Mechanics pump our floor jack by a bar across the top of its handle. The handle is a 32 mm steel tube with a 20 mm hole drilled square through it. Your bar sits in that hole, centred, and both hands work on it.

Rubber grips push on from each end, with a bore of 19 mm, 93 mm deep. A release rod runs up the handle's axis, straight through the middle of your bar; it is a 10 mm hexagon, 11.5 mm across corners, and turns three times in use. The bar should steady it. A 3 mm pin, 14 mm long, has to be driven through the rod at that very place, after the rod is in, to stop it from dropping out.

Allow for 400 N with one hand on one grip. Volume is 2,000 a year.

The retaining pin settles the form: it has to reach the rod inside the bar, so the bar is an open tube and the pin is driven in from its end before the grips go on. The 17 mm bore lets the 14 mm pin turn with the rod, while the walls above and below hold it captive.

A 12 mm hole through both walls at the middle guides the rod, with about 0.5 mm over its corners.

The tube is S355, 20 mm outside to fit the handle's hole, with a 1.5 mm wall. One hand's 400 N acts about 67 mm out from the handle, and 26,600 / 375 = 71 MPa, so the thin wall is ample. It is sawn to 254 mm: with 93 mm inside each grip, 68 mm stays bare in the middle, 18 on each side of the handle for the weld. It is painted with the handle.

The part in CadQuery (millimetres):

```python
"""Crossbar."""

import cadquery as cq

CROSSBAR_D = 20
CROSSBAR_WALL = 1.5
CROSSBAR_L = 254
ROD_AF = 10
ROD_GUIDE_D = ROD_AF + 2

bar = (
    cq.Workplane("XY")
    .circle(CROSSBAR_D / 2)
    .circle(CROSSBAR_D / 2 - CROSSBAR_WALL)
    .extrude(CROSSBAR_L / 2, both=True)
)

# guides the release rod
rod_guide = cq.Workplane("XZ").circle(ROD_GUIDE_D / 2).extrude(CROSSBAR_D, both=True)

result = bar.cut(rod_guide)
```
